A fire-fighting drone needs a skin over its centre frame and four arm roots; 50 a year, with no budget for a large injection mould.

- Datum: the crossing of the four arm axes. The arms are 40 mm tubes, 90° apart and at 45° to the nose.
- A floor plate closes the skin at z = −23. Sixteen M3 screws come up through it into blocks cemented inside the skin's lower edge.
- Electronics and leads reach z = 169 within 120 mm of the centre, and need access from above.
- A canopy sits on top, held by four M3 screws above the arms at radius 114.
- Each arm has an upright fold pivot at radius 512, 14 mm to one side. The outer arm, 56 mm wide and 100 mm high, swings 90° to that side: the rear arms toward the tail, the front ones toward the nose.
- Midway between arms, battery rails 27 mm wide stand at radius 200 up to z = 34.5. The packs on them, 106 mm wide, stand outside radius 200 up to z = 129, and are lifted straight up to change them.
- Two 12 mm masts leave to left and right at z = −9, 114 mm behind the centre.
- Blades sweep 69 mm above and 69 mm below the axes from radius 350 outward.
- Rain, hose spray, heat near fire.

The skin is about 1.04 m across, and 50 a year won't pay for a mould that size. I vacuum-form it in one piece from 2.5 mm flame-retardant PC-ABS over a raised tool. It ends up about 2 mm thick on top and 1.8 mm on the flanks, which lean in by 3° to leave the tool.

The crown is flat at z = 174, above the leads, and falls away along each arm to stay under the upper blades. A 152 mm hatch gives access to the electronics. Its rim stands 5 mm up, so water on the crown runs round it and not in.

A router trims the open underside and cuts the ways for rails and masts. Those ways are open at the bottom, so the skin drops over a finished frame. At each fold the skirt reaches down to z = −33 to cover the joint, and one flank is cut back 18 mm inboard of the pivot for the swinging arm.

The part in build123d (millimetres):

```python
"""Shell. Open below, where the floor plate closes it; a skirt covers each fold. x runs out along the rear right arm, y along the front right one."""

import math
from build123d import *

CLEAR = {2.5: 2.9, 3: 3.4, 4: 4.5, 5: 5.5}
ARM_Z = 460
HOOP_D = 18
HOOP_Z = 288
DECK_T = 3
DECK_Z = HOOP_Z + HOOP_D / 2
DECK_TOP = DECK_Z + DECK_T
SPAR_D = 40
SPAR_CLAMP = dict(bore=SPAR_D, high=23, wide=12, span=51)
FLOOR_W = -SPAR_CLAMP["high"]
FLOOR_Z = ARM_Z + FLOOR_W
WALL = 2
SHELL_DRAWN = 0.9
SHELL_DRAFT = 3  # the flanks lean in to leave the forming tool
CROWN_W, HATCH_R, HATCH_RAMP, HATCH_LIP = 174, 76, (96, 87), 5  # the canopy hides the hatch and its rain lip
SHELL_ROWS = [(50, 200, 140, 120, 186), (100, 176, 136, 98, 183), (141, 138, 120, 70, 176), (160, 119, 96, 57, 170), (180, 102, 68, 44, 160), (200, 94, 48, 34, 144), (228, 82, 36, 25, 117),
              (255, 70, 28, 19, 91), (290, 57, 21, 14, 65), (328, 46, 17, 11, 48), (385, 34, 13, 10, 35), (440, 28, 11, 10, 29), (474, 28, 14, 13, 28), (497, 29, 26, 19, 34), (520, 29, 33, 22, 40), (532, 29, 34, 22, 41)]
SKIRT = [(485, FLOOR_W), (495, -33), (514, -33), (520.5, -26.5)]  # the shell's lower edge beside the fold
MAST_NOTCH = 14
CANOPY_SCREW_R = 114
FOLD_R = 512
PIVOT_Y = 14
FOLD_SIDES = (-1, 1, -1, 1)
FOLD_NOTCH = (18, 22, 8)
FOLD_BEVEL = 6
FORK_HEEL = 9.5
FORK_HALF = PIVOT_Y + FORK_HEEL
HOUSING_TOP = 50
PACK_IN = 200
SLOT_MOUTH = 14
SLOT_TOP = 196
PLUG_GAP = 1.5  # between the top of a battery rail and the pack over it
MAST_D = 12
MAST_AT = (114, 287)
MAST_CLAMP_Y = 192
MAST_CLAMP = dict(bore=MAST_D, high=14, wide=16, span=23)
MAST_Z = FLOOR_Z + MAST_CLAMP["high"]
UP, DOWN = (Align.CENTER, Align.CENTER, Align.MIN), (Align.CENTER, Align.CENTER, Align.MAX)
SIDES = (1, -1)


def polar(r, degrees, z=0):
    return Vector(r * math.cos(math.radians(degrees)), r * math.sin(math.radians(degrees)), z)


def bore(at, along, d, depth):
    """Cuts a round hole in the piece that is being built."""
    with Locations(Plane(at, z_dir=along)):
        Cylinder(d / 2, depth, align=UP, mode=Mode.SUBTRACT)


def eased(rows, step):
    """Rows at even steps, on curves that pass through the given ones and never overshoot them."""
    rates = [[(v - u) / (b[0] - a[0]) for u, v in zip(a, b)] for a, b in zip(rows, rows[1:])]
    slopes = [rates[0], *([2 * p * q / (p + q) if p * q > 0 else 0 for p, q in zip(a, b)] for a, b in zip(rates, rates[1:])), rates[-1]]
    count, out = round((rows[-1][0] - rows[0][0]) / step), []
    for i in range(count + 1):
        x = rows[0][0] + (rows[-1][0] - rows[0][0]) * i / count
        k = min(sum(r[0] <= x for r in rows) - 1, len(rows) - 2)
        h = rows[k + 1][0] - rows[k][0]
        t = (x - rows[k][0]) / h
        out.append([(1 + 2 * t) * (1 - t) ** 2 * a + t * (1 - t) ** 2 * h * p + t * t * (3 - 2 * t) * b + t * t * (t - 1) * h * q for a, b, p, q in zip(rows[k], rows[k + 1], slopes[k], slopes[k + 1])])
    return out


def hull_points(row):
    """Half a section: the crease, the middle of the bulged shoulder, the edge of the back, and its crown."""
    x, wide, crease, back, top = row
    a, b = Vector(x, wide, crease), Vector(x, back, top - 0.04 * back)
    return [a, (a + b) / 2 + Vector(0, b.Z - a.Z, a.Y - b.Y) * 0.07, b, Vector(x, 0, top)]


def hull_sections(rows, floor, wall=0, draft=0, step=14):
    """Half sections, from the foot to the crown. The sides lean in by draft from the frame's floor. With wall, those of the room inside."""
    rows = eased(rows, step)
    near = [(max(k - 1, 0), min(k + 1, len(rows) - 1)) for k in range(len(rows))]
    flares = [math.hypot(1, (rows[j][1] - rows[i][1]) / (rows[j][0] - rows[i][0])) for i, j in near]
    leans = [math.tan(math.radians(draft)) * flare for flare in flares]
    grid = [hull_points((x, wide - lean * (crease - FLOOR_W), crease, back, top)) for (x, wide, crease, back, top), lean in zip(rows, leans)]
    sections = []
    for (a, m, b, c), (i, j), flare, lean in zip(grid, near, flares, leans):
        out = Vector(0, b.Z - a.Z, a.Y - b.Y).normalized()
        slant, roof = (wall * math.hypot(1, (grid[j][k] - grid[i][k]).dot(way) / (rows[j][0] - rows[i][0])) for k, way in ((1, out), (3, Vector(0, 0, 1))))
        side = wall * flare
        sink, slide = min(max((slant - side * out.Y) / out.Z, 0), slant), min(max((slant - roof * out.Z) / out.Y, 0), slant)
        a, m, b, c = a - Vector(0, side, sink), m - out * slant, b - Vector(0, slide, roof), c - Vector(0, 0, roof)
        sections.append([Vector(a.X, a.Y + lean * (a.Z - floor), floor), a, m, b, c])
    return sections


def hull(rows, floor, wall=0, draft=0, ends=(0, 0)):
    """A smooth body along X with steep sides, bulged shoulders and a crowned back. With wall, the room inside it, its ends shifted by ends."""
    sections, far, wires = hull_sections(rows, floor, wall, draft), lambda p: Vector(p.X, -p.Y, p.Z), []
    for points, shift in zip(sections, [ends[0], *[0] * (len(sections) - 2), ends[1]]):
        foot, a, m, b, c = (p + Vector(shift, 0, 0) for p in points)
        wires.append(Wire([Edge.make_line(far(foot), foot), Edge.make_line(foot, a), Edge.make_three_point_arc(a, m, b), Edge.make_three_point_arc(b, c, far(b)),
                           Edge.make_three_point_arc(far(b), far(m), far(a)), Edge.make_line(far(a), far(foot))]))
    return Solid.make_loft(wires)


DOCK_H = DECK_TOP + SLOT_TOP - PLUG_GAP - FLOOR_Z
MAST_WAYS = [Rot(0, 0, -45) * Pos(MAST_AT[0], side * MAST_CLAMP_Y, MAST_Z - ARM_Z) * Rot(0, 0, side * 90) for side in SIDES]  # seen from the rear right arm


def shell_body(wall, floor):
    """The body with the fairings of its four arms, which lie along x and y. With wall, the room inside it, which is also the forming tool."""
    with BuildPart(mode=Mode.PRIVATE) as quarter:
        add(hull(SHELL_ROWS, floor, wall * SHELL_DRAWN, SHELL_DRAFT))
        split(bisect_by=Plane.XY.offset(CROWN_W - wall), keep=Keep.BOTTOM)
        for side in SIDES:
            split(bisect_by=Plane((0, 0, 0), z_dir=(1, side, 0)))
    with BuildPart(mode=Mode.PRIVATE) as body:
        with PolarLocations(0, 4):
            add(quarter.part)
        with BuildSketch(Plane.XY.offset(floor)):
            Circle(SHELL_ROWS[1][0])
        extrude(amount=CROWN_W - wall - floor)
        with Locations((0, 0, CROWN_W - wall)):
            Cone(*(r - wall / 4 for r in HATCH_RAMP), HATCH_LIP, align=UP)
    return body.part


NOTCH_EDGE = [(-FOLD_NOTCH[0], 2 * FORK_HALF), (-FOLD_NOTCH[0], FOLD_NOTCH[1]), (SKIRT[-1][0] - FOLD_R - FOLD_BEVEL, FOLD_NOTCH[1]), (SKIRT[-1][0] - FOLD_R + FOLD_BEVEL, FOLD_NOTCH[1] - 2 * FOLD_BEVEL)]


def fold_notch():
    """Where the folding arm passes the shell's flank"""
    with BuildSketch() as notch:
        Polygon(*NOTCH_EDGE, (NOTCH_EDGE[-1][0], NOTCH_EDGE[0][1]), align=None)
        fillet(notch.vertices().sort_by_distance(NOTCH_EDGE[1])[0], FOLD_NOTCH[2])
    return notch.sketch


low = SKIRT[1][1]
with BuildPart() as shell:
    add(shell_body(0, low))
    Box(2 * SKIRT[-1][0], 2 * SKIRT[-1][0], 3 * CROWN_W, mode=Mode.INTERSECT)
    add(shell_body(WALL, low - 5), mode=Mode.SUBTRACT)
    for plane in (Plane.XZ, Plane.YZ):
        with BuildSketch(plane):
            for side in SIDES:
                Polygon(*[(side * x, z) for x, z in (*SKIRT[2:], (SKIRT[-1][0], low))][::-side], align=None)
        extrude(amount=2 * FORK_HALF, both=True, mode=Mode.SUBTRACT)
    with BuildSketch(Plane.XY.offset(FLOOR_W)):
        Rectangle(2 * SKIRT[0][0], 2 * SKIRT[0][0])
    with BuildSketch(Plane.XY.offset(low)):
        Rectangle(2 * SKIRT[1][0], 2 * SKIRT[1][0])
    loft(mode=Mode.SUBTRACT)
    bore((0, 0, CROWN_W), (0, 0, 1), 2 * HATCH_R, 2 * HATCH_LIP)
    with PolarLocations(PACK_IN, 4, 45), Locations((0, 0, FLOOR_W + DOCK_H + 0.5)):  # the battery rails pass through the wall
        Box(40, 2 * SLOT_MOUTH, 2 * DOCK_H, align=DOWN, mode=Mode.SUBTRACT)
    with Locations(*MAST_WAYS), Locations((0, 0, MAST_NOTCH / 2)):
        Box(MAST_AT[1] - MAST_CLAMP_Y, MAST_NOTCH, DOCK_H, align=(Align.MIN, Align.CENTER, Align.MAX), mode=Mode.SUBTRACT)
    for turn, side in zip(range(0, 360, 90), FOLD_SIDES):
        bore(polar(CANOPY_SCREW_R, turn, CROWN_W), (0, 0, -1), CLEAR[3], 2 * WALL)
        extrude(Rot(0, 0, turn) * Pos(FOLD_R, 0, 0) * Rot(90 - 90 * side, 0, 0) * fold_notch(), amount=HOUSING_TOP, both=True, mode=Mode.SUBTRACT)

result = shell.part
```
